The left arm of a toy robot ends in a make-believe muzzle. It fires nothing, and we want its mouth closed by a disc that looks deep. One per toy, 100,000 a year.

The muzzle is a dark ABS moulding. Measure from the ledge inside it, outward positive. The ledge is a flat ring with an inner diameter of 29.8 mm. From it a bore of 32.6 mm runs straight for 2.5 mm, then flares slightly to the mouth at 6 mm. Behind the ledge the muzzle is hollow for more than 10 mm, though narrower further in.

Nothing moves here and no light passes. Small fingers will push on the middle, and the arm gets dropped with the rest of the toy. The disc goes in from the mouth and has to stay for good. Nothing may show from outside, and there is no paint.

Screws would show, so the disc is cemented, and it is dark ABS like the muzzle: the same cement softens both.

It is 32.5 mm across, 0.05 mm clear all round in the bore, which is a gap that cement can fill. The straight edge is 2 mm high and lies within the straight part of the bore. Its back edge is bevelled 0.4 mm, to start easily and to leave room for cement in the corner. A flat ring on the back rests on the ledge, so a push on the disc goes into the ledge and not only into the joint.

The rim is 3 mm high and stays 3 mm inside the mouth, out of the way in a drop. Inside it the face sinks in a shallow curve to a flat centre 3.6 mm below the rim, which gives the look of depth. The back follows the front, so the middle is 2 mm thick and the face does not sink unevenly. All of it is round and opens along one axis, so a simple two-part mould is enough.

CAD program (CadQuery, mm):

```python
"""Muzzle disc."""

import cadquery as cq

FIT = 0.1  # between mouldings that lie still
MUZZLE_BORE = 32.6

r = (MUZZLE_BORE - FIT) / 2
disc = (  # Z points out of the muzzle
    cq.Workplane("XZ")
    .moveTo(r - 3, 0)
    .lineTo(r - 0.4, 0)
    .lineTo(r, 0.4)
    .lineTo(r, 2.4)
    .lineTo(r - 0.6, 3)
    .lineTo(r - 2.4, 3)
    .lineTo(r - 3.4, 2)
    .sagittaArc((2, -0.6), 0.5)
    .lineTo(0, -0.6)
    .lineTo(0, -2.6)
    .lineTo(2, -2.6)
    .sagittaArc((r - 3, 0), -0.5)
    .close()
    .revolve(360, (0, 0, 0), (0, 1, 0))
)

result = disc
```
